When a gripper's rod is drawn back, this part shuts both jaws. It crosses the rod, whose 8 mm hole is 11 mm long and centred on the datum plane. On each side it passes two jaw plates, 6 mm thick, centred 10 and 18 mm from the datum, in slots 8.2 mm wide. Beyond them, from 21.25 to 27.25 mm, lie fixed plates with 6.1 mm slots that guide it and stop the rod from turning. At 100 m depth the rod pulls with 613 N, the drive's 500 plus the water's push. Each jaw plate answers with 326 N square to its slot, which leans 62° from the line across the rod; the two jaws lean opposite ways. The part must not fall out, and must slide freely in sea water. We need 300 a year.

Bending decides the diameter. The four plates push back with 153 N each along the rod and 288 N across it, the two jaws in opposite directions. Where the pin leaves the rod this adds up to 3.5 N m, which on 7.95 mm is 70 MPa. Even if the rod bears evenly along its hole, the middle sees under 90. 316 stainless yields at about 205 and stands sea water, so I turn the pin from that and grind the body to slide in the 8 mm hole.

The body ends 21 mm from the middle, 0.25 mm short of the guide plates. From there 5.95 mm necks run on through their slots. These shoulders keep the pin centred between the plates.

The pin is 55 mm long, so each neck stands 0.25 mm proud of its plate. An M3 screw and washer on each end then tighten on the pin and not on the plate. The washer is wider than the slot, so the pin stays in and still slides.

CAD program (CadQuery, mm):

```python
"""Cross pin."""

import cadquery as cq

PITCH = {2: 0.4, 2.5: 0.45, 3: 0.5, 4: 0.7, 5: 0.8, 6: 1, 8: 1.25}
JAW_T = 6
JAW_OUTER = 15
JAW_PLAY = 0.25
HEAD_Z = JAW_OUTER + JAW_T + JAW_PLAY
HEAD_T = 6
PIN_D = 8
PIN_NECK = 6
PIN_L = 2 * (HEAD_Z + HEAD_T + JAW_PLAY)
PIN_RUN = PIN_D - 0.05
PIN_SHOULDER, NECK_RUN = JAW_OUTER + JAW_T, PIN_NECK - 0.05


def tapped(part, face, d, depth):
    """Blind threads, with the tap drill three pitches deeper."""
    return part.faces(face).workplane().cboreHole(d - PITCH[d], d, depth, depth + 3 * PITCH[d])


SPACER_THREAD = 7
PIN_ENDS = ("<Z", ">Z")


def make_cross_pin():
    """Its body drives the jaws. Its necks run in the head plates' slots, under a screw and washer each."""
    body = cq.Workplane("XY").cylinder(2 * PIN_SHOULDER, PIN_RUN / 2).faces("|Z").edges().chamfer(0.2)
    necks = cq.Workplane("XY").cylinder(PIN_L, NECK_RUN / 2).faces("|Z").edges().chamfer(0.3)
    part = body.union(necks)
    for end in PIN_ENDS:
        part = tapped(part, end, 3, SPACER_THREAD)
    return part


result = make_cross_pin()
```
